The top of the robot's turret has a wiring junction that needs a lid. Datum: the turret's deck as z = 0, with the waist axis at x = y = 0.

The deck has a level seat out to a radius of 107. Beyond it the deck rises at the sides, and a neck stands as a wall at x = 63. Four M4 threads, 9.5 deep, lie on a 190 circle at 72°, 128°, 232° and 288° from x.

On the deck lies a plate of 160 diameter, centred at x −7, cut straight at x = 55 and 2 thick, with screw heads up to z 4.2. Plugs on it stand 17 high within 55 of the axis. Leads bow up to z 36 within 30 of the axis.

The lid must keep out wires of 1 mm (IP40), bear a hand leant on it with 300 N, and come off for service from above. It is in plain view. We need 400 a year.

A low dome suits what lies under it: tall in the middle, flat at the edge. I make it 212 across and 45 high, cut straight at x = 62 to leave 1 mm to the neck. The crown is 4 thick, so its inside starts at 41 and clears the leads.

Spinning can't make the straight side, and a press tool is much money for 400 pieces. I sand cast it in A356, rim up under a hanging core, then have it treated to T6. Only the rim is faced, so that it closes on the deck.

Each screw goes through a solid boss that widens upward. The bosses also feed the casting, and they stand clear of the junction plate. The heads sit in 10 mm counterbores, 8 mm above the rim, so an M4 × 16 gets 8 mm of thread. Paint finishes it.

The model, in FreeCAD:

```python
"""Turret dome."""

import math
import FreeCAD as App
import Part
from FreeCAD import Vector

STOCK = 2.5  # and 1 more is how far the facing cut reaches beyond the rim, which itself carries RIM_STOCK
CLEAR = {3: 3.4, 4: 4.5, 5: 5.5, 6: 6.6, 8: 9}
NECK_X = 62
DOME_D, DOME_H, DOME_RIM, DOME_WALL, DOME_PCD, DOME_SCREWS = 212, 45, 7, 4, 190, (72, 128, 232, 288)


def polar(r, angle):
    return r * math.cos(math.radians(angle)), r * math.sin(math.radians(angle))


def boss(outline, z, grow, height, draft=1.5):
    """A drafted pad, standing at height z."""
    shrink = height * math.tan(math.radians(draft))
    return Part.makeLoft([outline(grow, z), outline(grow - shrink, z + height)], True, True)


DOME_SPOTS = [polar(DOME_PCD / 2, angle) for angle in DOME_SCREWS]


def dome_outline(grow=0, z=0):
    """Round about the waist, and cut straight where the shoulder's neck rises."""
    r, neck, corner = DOME_D / 2 + grow, NECK_X + grow, 12 + grow
    cx = neck - corner
    cy = math.sqrt((r - corner) ** 2 - cx ** 2)
    angle = math.degrees(math.atan2(cy, cx))
    mx, my = polar(corner, angle / 2)
    tx, ty = polar(r, angle)
    return Part.Wire([
        Part.Arc(Vector(neck, cy, z), Vector(cx + mx, cy + my, z), Vector(tx, ty, z)).toShape(),
        Part.Arc(Vector(tx, ty, z), Vector(-r, 0, z), Vector(tx, -ty, z)).toShape(),
        Part.Arc(Vector(tx, -ty, z), Vector(cx + mx, -cy - my, z), Vector(neck, -cy, z)).toShape(),
        Part.LineSegment(Vector(neck, -cy, z), Vector(neck, cy, z)).toShape(),
    ])


DOME_SEAT = 8
RIM_STOCK = 2


def dome_body(wall=0):
    # the sphere has its top at DOME_H - wall and passes through edge
    edge = (DOME_D / 2 + 2, DOME_RIM - 2 - 1.3 * wall)
    rise = DOME_H - wall - edge[1]
    radius = (edge[0] ** 2 + rise ** 2) / (2 * rise)
    ball = Part.makeSphere(radius, Vector(0, 0, DOME_H - wall - radius))
    return boss(dome_outline, -RIM_STOCK, -wall, DOME_H + 10, 2).common(ball)


def turret_dome_room():
    pillars = []
    for angle in DOME_SCREWS:
        x, y = polar(DOME_PCD / 2 + 2, angle)
        pillars.append(Part.makeCone(9, 12, 30, Vector(x, y, -RIM_STOCK - 1)))
    return dome_body(DOME_WALL).cut(pillars).removeSplitter()


dome = dome_body().cut(turret_dome_room())

# rim
rim = Part.Face(dome_outline(2, -STOCK - 1)).extrude(Vector(0, 0, STOCK + 1))
dome = dome.cut(rim)

# counterbores and screw holes
for x, y in DOME_SPOTS:
    dome = dome.cut(Part.makeCylinder(10 / 2, 16, Vector(x, y, DOME_SEAT)))
    dome = dome.cut(Part.makeCylinder(CLEAR[4] / 2, DOME_SEAT, Vector(x, y, 0)))

result = dome.removeSplitter()
Part.show(result)
```
